Ten a year, please: the block that closes the free end of a ball-screw slide, holds the screw's far bearing and stops a runaway carriage.

Datum: y from the screw's axis, z up from the bed, x outwards from the block's inner face.

- Bed: 80 mm wide from y = -23, with 12 mm of length for the block. 6 mm pins stand 6 mm high at y = 14 and 34; M4 threads at y = -17 and 51; all at x = 6.
- Bearing: 19 mm outside, 6 mm wide, at z = 21. The screw must be free to grow.
- Bumper: 5.9 mm rubber stem at y = 34, z = 34. The carriage may hit it with 1 kN.
- With the bumper squeezed, the ball nut's face comes within 0.5 mm. Its four screw heads, 7.6 mm wide and 2.2 mm high, lie at y = ±8, z = 7 and 35.
- A cover lies at z = 42, with M3 screws at y = 0 and 24, both at x = 6.

The hit on the bumper is the load that counts. 1 kN at 34 mm height tips the block about its outer edge, 6 mm from the screws: 34 N m / 6 mm is 5.7 kN. The M4 nearer the bumper takes three quarters of it, 4.3 kN, within a class 8.8 screw's proof load of about 5 kN. The block itself, 12 x 80 x 42 mm, sees about 24 MPa at its foot, where the holes weaken it.

It is milled from 6061 aluminium. The bearing's bore runs straight through with no shoulder, so the outer ring can slide as the screw grows.

The nut's screw heads would strike before the bumper is fully squeezed. Four pockets, 9 mm wide and 2.5 mm deep, take them in.

The M4 heads are sunk 8 mm so the cover lies flat. The cover's M3 threads are only 7 mm deep, because the one at y = 0 stands right above the bearing's bore. The bumper's hole is 5.5 mm, tight on its 5.9 mm stem.

The part in CadQuery (millimetres):

```python
"""End block."""

import cadquery as cq

SIDES = (-1, 1)
PITCH = {3: 0.5, 4: 0.7, 5: 0.8, 6: 1, 8: 1.25, 10: 1.5}
TAP_DRILL = {3: 2.5, 4: 3.3, 5: 4.2, 6: 5, 8: 6.8, 10: 8.5}
CLEAR = {3: 3.4, 4: 4.5, 5: 5.5, 6: 6.6, 8: 9}
COUNTERBORE = {3: 6.5, 4: 8, 5: 9.5, 6: 11, 8: 15}
LEAD_IN = 0.5
SCREW_H = 21
NUT_FIX = [(a * 8, b * 14) for a in SIDES for b in SIDES]
BEARING_D = 19
BED_FRONT = -23
BED_REAR = 57
HOUSING_H = 42
HOUSING_SINK = 8
END_T = 12
END_FIX = (-17, 51)
PIN_D = 6
PIN_OUT = 6
END_PINS = [(END_T / 2, 14), (END_T / 2, 34)]
COVER_FIX = (0, 24)
BUMPER_AT = (34, 34)
BUMPER_HOLE = 5.5
HEAD_ROOM_D, HEAD_ROOM_DEPTH = 9, 2.5  # in the end blocks, for the screws of the ball nut

INNER = cq.Workplane("YZ")
BOTTOM = cq.Workplane("XY")
TOP = cq.Workplane("XY", origin=(0, 0, HOUSING_H))


def tap(body, points, thread, depth):
    """Blind tapped holes, drilled three pitches deeper."""
    return (
        body.pushPoints(points)
        .hole(thread, depth)
        .pushPoints(points)
        .hole(TAP_DRILL[thread], depth + 3 * PITCH[thread])
    )


block = cq.Workplane("XY", origin=(0, BED_FRONT, 0)).box(
    END_T, BED_REAR - BED_FRONT, HOUSING_H, centered=False
)

# An H7 seat with its lead-in.
block = (
    block.copyWorkplane(INNER)
    .pushPoints([(0, SCREW_H)])
    .circle(BEARING_D / 2)
    .cutBlind(END_T)
    .faces("<X")
    .edges("%CIRCLE")
    .chamfer(LEAD_IN)
)

block = (
    block.copyWorkplane(TOP)
    .pushPoints([(END_T / 2, y) for y in END_FIX])
    .cboreHole(CLEAR[4], COUNTERBORE[4], HOUSING_SINK)
)
block = tap(block.copyWorkplane(TOP), [(END_T / 2, y) for y in COVER_FIX], 3, 7)

block = (
    block.copyWorkplane(INNER)
    .pushPoints([(y, SCREW_H + z) for y, z in NUT_FIX])
    .circle(HEAD_ROOM_D / 2)
    .cutBlind(HEAD_ROOM_DEPTH)
    .copyWorkplane(BOTTOM)
    .pushPoints(END_PINS)
    .circle((PIN_D + 0.1) / 2)
    .cutBlind(PIN_OUT + 1)
    .copyWorkplane(INNER)
    .pushPoints([BUMPER_AT])
    .circle(BUMPER_HOLE / 2)
    .cutBlind(END_T)
)

result = block
```
